- Sliding plate that passes a ball nut's thrust to the ram of a coil inserting machine. It travels 365 mm at 220 mm/s. 40 a year.
- Places are (right, up) in mm from the ram's axis, seen from the front.
- Ram: 30 mm rod with a 1 mm chamfer, in front at (0, 0), held by an M12 screw from behind.
- Ball nut at (0, 120): body 63 mm, 93 mm flange on the rear face, eight M8 on a 78 mm circle.
- Two runners on the guide bars at (150, 100) and (−150, −100): body 70 mm, 100 mm flange on the rear face, four M6 on an 86 mm circle.
- Loads: 12 kN at the nut, of which 10 kN reach the ram. The runners take the resulting tilt, 1.44 kN m.
- Another carriage's runners, with 100 mm flanges, pass at (−150, 100) and (150, −100).
- Two inductive sensors with a range of 3 mm, one for each end of the travel, read the plate's right edge. Their faces are at (203.5, 100).
- Dry hall.

The nut pushes 120 mm above the ram, so this plate has to be stiff against tilting and hold its runners square. I take S355, 34 mm thick, flame-cut, stress-relieved and ground. All seats are bored in one set-up, because nut, ram and both guide bars must stay parallel over 365 mm.

Each runner passes half the tilt, 0.72 kN m, into the plate. The 34 mm thickness gives its 70 mm body a seat about half as long as it is wide.

The outline is drawn round the three seats with a radius of 52 mm. That backs the 100 mm flanges fully, and still leaves 10 mm to the nearest passing flange. It also puts the right edge at 150 + 52 = 202 mm, 1.5 mm from the sensors' faces, so the radius can't change unless the sensors are reset.

The ram stands in a socket 10 mm deep, which centres it. Its end bears on a ring from 13.5 to 28 mm: 10,000 N / 470 mm² = 21 MPa. The M12 screw only has to draw the ram back.

CAD program (build123d, mm):

```python
"""Ram carriage."""

from math import acos, atan2, cos, degrees, radians, sin, sqrt
from build123d import *

def polar(r, angle):
    return r * cos(radians(angle)), r * sin(radians(angle))


def ring(d, count, start=0):
    return [polar(d / 2, start + 360 * k / count) for k in range(count)]


def grid(us, vs):
    return [(u, v) for u in us for v in vs]


def both(size):
    return -size, size


def about(centres, points):
    return [(cu + u, cv + v) for cu, cv in centres for u, v in points]


CLEAR = {3: 3.4, 4: 4.5, 5: 5.5, 6: 6.6, 8: 9, 10: 11, 12: 13.5, 16: 17.5}
RAM_BARS = [(150, 100), (-150, -100)]
RAM_PLATE_X = -941
RAM_PLATE_T = 34
CARRIAGE_EAR = 52
RAM_D, RAM_X = 30, RAM_PLATE_X + RAM_PLATE_T - 10
RUNNER_D = 70
RUNNER_HOLES = ring(86, 4, 45)
RAM_AXIS = dict(at=(0, 120), d=40, lead=10, journal=30, end=25, nut=(63, 93, 93, 14, 70), nut_screw=8, grease=0,
                nut_holes=[polar(39, a + half) for half in (0, 180) for a in (-45, -15, 15, 45)],
                support=(75, 32, 93, 30), support_holes=ring(95, 4, 45), support_screw=10, bearing=(30, 62, 16), lock_nut=(30, 45, 12),
                pitch=8, teeth=(48, 32, 140), centres=399.48, slant=-103, belt_w=30, belt_x=-1098, tooth=(0.69, 3.2, 2.2),
                motor=(130, 208, 110, 6, 24, 65), motor_holes=ring(145, 4, 45), motor_screw=8, plate_holes=grid(both(86), both(50)))
ORIGIN = [(0, 0)]
CUT = Mode.SUBTRACT


def disc(d, z0, z1, at=ORIGIN, on=Plane.XY, mode=Mode.ADD):
    with Locations(*[on.location * Pos(u, v, (z0 + z1) / 2) for u, v in at]):
        Cylinder(d / 2, abs(z1 - z0), mode=mode)


def bore(d, z0, z1, at=ORIGIN, on=Plane.XY):
    disc(d, z0, z1, at, on, CUT)


def prism(sketch, z0, z1, on=Plane.XY, mode=Mode.ADD):
    extrude(on.offset(z0) * sketch, amount=z1 - z0, dir=on.z_dir, mode=mode)


def wrapped(*circles):
    """Arcs and tangents round circles (u, v, r), which are given anticlockwise."""
    pairs = list(zip(circles, circles[1:] + circles[:1]))
    normals = [degrees(atan2(b[1] - a[1], b[0] - a[0]) - acos((a[2] - b[2]) / sqrt((b[0] - a[0]) ** 2 + (b[1] - a[1]) ** 2))) for a, b in pairs]

    def rim(circle, angle):
        return about([circle[:2]], [polar(circle[2], angle)])[0]

    with BuildSketch() as sketch:
        with BuildLine():
            for k, (a, b) in enumerate(pairs):
                start, end = normals[k - 1], normals[k]
                ThreePointArc(rim(a, start), rim(a, start + (end - start) % 360 / 2), rim(a, end))
                Line(rim(a, end), rim(b, end))
        make_face()
    return sketch.sketch


def carriage_holes(axis, bars, t):
    bore(RUNNER_D, 0, t, bars)
    bore(6, 0, t, about(bars, RUNNER_HOLES))
    bore(axis["nut"][0], 0, t, [axis["at"]])
    bore(axis["nut_screw"], 0, t, about([axis["at"]], axis["nut_holes"]))


with BuildPart() as plate:
    prism(wrapped((*RAM_BARS[0], CARRIAGE_EAR), (*RAM_AXIS["at"], CARRIAGE_EAR), (*RAM_BARS[1], CARRIAGE_EAR)), 0, RAM_PLATE_T)
    carriage_holes(RAM_AXIS, RAM_BARS, RAM_PLATE_T)
    bore(RAM_D, RAM_X - RAM_PLATE_X, RAM_PLATE_T)
    bore(CLEAR[12], 0, RAM_PLATE_T)

result = plate.part
```
